In a cold cathode vacuum gauge, a discharge burns between a 4 mm anode rod on the axis, at up to 2.4 kV, and earthed metal around it, inside an axial magnetic field that must not be disturbed. This part is the earthed side wall and upper end of that cell; it sits in a 24 mm steel bore, between a flat cathode plate and a shoulder 19.1 mm above the plate's upper face, and the rod runs down through its upper end to 3 mm above the plate. The space above must pump out through it, down to 10⁻⁶ mbar, at up to 70 °C, and since the discharge fouls it with sputtered metal, users take it out downwards, scour it and rinse it in alcohol; 500 a year.

Fouling decides the form: the cell wall is a loose cup that drops out for cleaning, so the bore behind it stays largely clean. It is turned from 304 stainless steel, which is practically non-magnetic, bears scouring, and needs no plating that could flake or give off gas.

The outside is 23.8 mm, 0.1 mm a side less than the bore, so it slides out by hand yet still touches earthed metal. The wall is only 0.9 mm because nothing loads it. That leaves a cell of 22 mm, with 9 mm between rod and wall. The cup is 19 mm high with its 1 mm roof, which leaves 0.1 mm of end play.

The roof has a 9 mm hole. The rod passes with 2.5 mm clear all round, on average 2.4 kV / 2.5 mm = 1 kV/mm, and gas from above leaves through the same ring. A 0.4 mm chamfer on the roof's edge leads the cup into the bore.

CAD program (CadQuery, mm):

```python
"""Cathode cup. A liner that drops out for cleaning. With the cathode plate it shuts the Penning cell, of the rod-anode (inverted magnetron) form:
electrons swing along the magnets' field between roof and plate, and drift round the anode with nothing in their way."""

import cadquery as cq

CELL_D = 22
CELL_H = 18
CATHODE_D, CATHODE_T, PORT_D = 23.8, 1, 9  # round the rod, the port passes about 5 l/s of air from the space above

result = (
    cq.Workplane("XY")
    .circle(CATHODE_D / 2)
    .extrude(CELL_H + CATHODE_T)
    .faces(">Z")
    .edges()
    .chamfer(0.4)
    .faces("<Z")
    .workplane()
    .hole(CELL_D, CELL_H)
    .faces(">Z")
    .workplane()
    .hole(PORT_D)
)
```
